Four of these hang a camera gimbal from two fixed 12 mm round rails. The datum is the rail's axis.

The gimbal's top plate, 2 mm thick, lies with its upper face 46 mm below the axis and has a 4.5 mm hole under each hanging point. The gimbal must come on and off from below while the rails stay put; their ends are not free.

A loose cap then closes the part over the rail. The cap is 11.7 mm wide, 8 mm long along the rail and reaches 13.5 mm above the axis. An M3 bolt crosses it 9.5 mm above the axis and must also pull the part tight on the rail. The aircraft's belly is 40.5 mm above the axis.

The most loaded point carries 25 N, or 75 N in a 3 g landing, and some sideways sway. Make 100 a year.

Since the rails can't be drawn, the part is an open fork that goes up over the rail. Its slot is 12.1 mm wide and open at the top, between two jaws about 3 mm thick. These are thin enough for the cross bolt to spring them onto the rail. Chamfers at the tips guide it on.

Below the rail an 11 mm wide stem runs down to the plate, 46 mm under the axis. An M4 thread in its end takes a screw from below. A sideways force of 25 N along the rail bends the stem by 1,150 N mm on 117 mm³, or 10 MPa.

The outline is the same through the whole 8 mm thickness, with 3.5 mm fillets, so one profile cut in 6061-T6 makes it. A jig places the 3.2 mm bolt hole and the thread. It is anodised black.

The model, in CadQuery:

```python
"""Gimbal post."""

import cadquery as cq

PITCH = {2: 0.4, 2.5: 0.45, 3: 0.5, 4: 0.7, 5: 0.8}  # ISO metric coarse
RAIL_D = 12
RAIL_CLAMP_T = 8
RAIL_PLAY = 0.1
RAIL_RING = 18
RAIL_STEM = 11
RAIL_SEAT = RAIL_D + RAIL_PLAY
JAW_H = 13.5
JAW_BOLT_Z = 9.5
POST_L = 46
UP = (0, 0, 1)
# Holes: kind, d, at, along, depth; kind: drill, ream, tap (through), blind (tapped)
JAW_HOLES = [("drill", 3.2, (RAIL_RING / 2, 0, JAW_BOLT_Z), (-1, 0, 0), RAIL_RING)]
POST_HOLES = [*JAW_HOLES, ("blind", 4, (0, 0, -POST_L), UP, 9.5)]


def drill(body, holes):
    """Cuts a table of holes into the piece; a blind thread has three pitches of tap drill under it."""
    for kind, d, at, along, depth in holes:
        plane = cq.Plane(origin=at, normal=along)
        body = body.cut(cq.Workplane(plane).circle(d / 2).extrude(depth))
        if kind == "blind":
            body = body.cut(cq.Workplane(plane).circle((d - PITCH[d]) / 2).extrude(depth + 3 * PITCH[d]))
    return body


def u_block(width):
    """A block with a round bottom about the rail's axis, as high as the jaws."""
    r = width / 2
    return (
        cq.Workplane("XZ")
        .moveTo(-r, JAW_H)
        .lineTo(-r, 0)
        .threePointArc((0, -r), (r, 0))
        .lineTo(r, JAW_H)
        .close()
        .extrude(RAIL_CLAMP_T / 2, both=True)
    )


stem = (
    cq.Workplane("XY", origin=(0, 0, -POST_L))
    .box(RAIL_STEM, RAIL_CLAMP_T, POST_L, centered=(True, True, False))
)

# A collar with its head, on a stem that reaches down.
clamp = (
    u_block(RAIL_RING)
    .union(stem)
    .edges("|Y")
    .edges(cq.selectors.BoxSelector((-6, -1, -8), (6, 1, -6)))
    .fillet(3.5)
    .cut(u_block(RAIL_SEAT))
    .faces(">Z")
    .edges("|Y")
    .chamfer(0.8)
)

result = drill(clamp, POST_HOLES)
```
